Two separate blades must swing freely on a hub that a drone's motor drives at up to 4,700 rpm. The motor's seat is the datum: a flat face 22 mm across, a 3.97 mm shaft standing 3.5 mm above it, and two M3 threads, 8 mm deep, 6 mm either side of the axis. The blades pivot 20 mm from the axis, on a line square to those threads. Each root with its flanged bushes is 5 mm high, with a 6 mm bore and 11 mm flanges. A flat plate closes the blades in from above, held by an M3 bolt on each pivot's axis. Each blade weighs 8 g, pulls outward with about 200 N and lifts 6 N, about 130 mm beyond its pivot; the torque is 0.22 N m. The yearly need is 400, for outdoor use.

Balance and blade tracking decide how this is made. Bore, pivots and blade seats are milled in one set-up, so they share one datum. 7075 suits slender pivots that are also threaded.

A 2 mm base carries two 5.95 mm pivots and a central block, 21 x 9 mm, all 7.1 mm high. The closing plate bears on these, not on the blades, which leaves them 0.1 mm of end play on a 5 mm stack.

A 4 mm bore centres the hub on the shaft. The two hub screws sit in counterbores 3.4 mm deep, with 3.7 mm of metal under their heads.

Taken as a cantilever, a pivot sees 200 x 2.5 = 500 N mm from the pull and at most 6 x 130 = 780 N mm from the lift. Even drilled for its M3 thread it has a section modulus of 19 mm³, so the stress stays below about 67 MPa.

CAD program (build123d, mm):

```python
"""Propeller hub."""

import math
from build123d import *

EDGE_BREAK = 0.3
PROP_SCREW_Y = 6
PIVOT_R = 20
HUB_D = 22
HUB_BORE = 4
HUB_HOLE = 3.1
YOKE_T = 2
ROOT_T = 4
YOKE_END_D = 12                     # under the blades' roots
BLADE_BUSH, BLADE_FLANGE = (6, 7, 2.4), (11, 0.5)            # flanged plain bush
PIVOT_D = BLADE_BUSH[0] - 0.05
END_PLAY = 0.1
HUB_H = YOKE_T + ROOT_T + 2 * BLADE_FLANGE[1] + END_PLAY     # the clamp plate bears on the hub and its pivots, so the blades swing
HUB_BLOCK, HUB_CBORE_D, HUB_CBORE_DEPTH = (21, 9), 6, 3.4
PROP_HOLES = [(0, -PROP_SCREW_Y), (0, PROP_SCREW_Y)]
PIVOT_HOLES = [(-PIVOT_R, 0), (PIVOT_R, 0)]


def hub_outline(end_d):
    """Two round ends, joined by tangents to the round middle."""
    lean = math.asin((HUB_D - end_d) / 2 / PIVOT_R)
    middle = (HUB_D / 2 * math.sin(lean), HUB_D / 2 * math.cos(lean))
    end = (PIVOT_R + end_d / 2 * math.sin(lean), end_d / 2 * math.cos(lean))
    with BuildSketch() as sketch:
        with BuildLine():
            for s in (1, -1):
                ThreePointArc((-middle[0], s * middle[1]), (0, s * HUB_D / 2), (middle[0], s * middle[1]))
                ThreePointArc((s * end[0], end[1]), (s * (PIVOT_R + end_d / 2), 0), (s * end[0], -end[1]))
                for t in (1, -1):
                    Line((s * middle[0], t * middle[1]), (s * end[0], t * end[1]))
        make_face()
    return sketch.sketch


plan = hub_outline(YOKE_END_D)
with BuildPart() as hub:
    extrude(plan, amount=YOKE_T, dir=(0, 0, 1))
    with BuildSketch():
        SlotOverall(*HUB_BLOCK, rotation=90)
        with Locations(*PIVOT_HOLES):  # the blades' pivots
            Circle(PIVOT_D / 2)
    extrude(amount=HUB_H)
    chamfer([e for e in hub.edges().group_by(Axis.Z)[-1] if e.bounding_box().size.X < PIVOT_D + 1 and abs(e.center().X) > PIVOT_R / 2], EDGE_BREAK)
    with Locations(Location((0, 0, 0), (180, 0, 0))):
        CounterSinkHole(HUB_BORE / 2, HUB_BORE / 2 + EDGE_BREAK, counter_sink_angle=90)
    with Locations(*PIVOT_HOLES):
        Hole(3 / 2)
    with Locations(*((x, y, HUB_H) for x, y in PROP_HOLES)):
        CounterBoreHole(HUB_HOLE / 2, HUB_CBORE_D / 2, HUB_CBORE_DEPTH)

result = hub.part
```
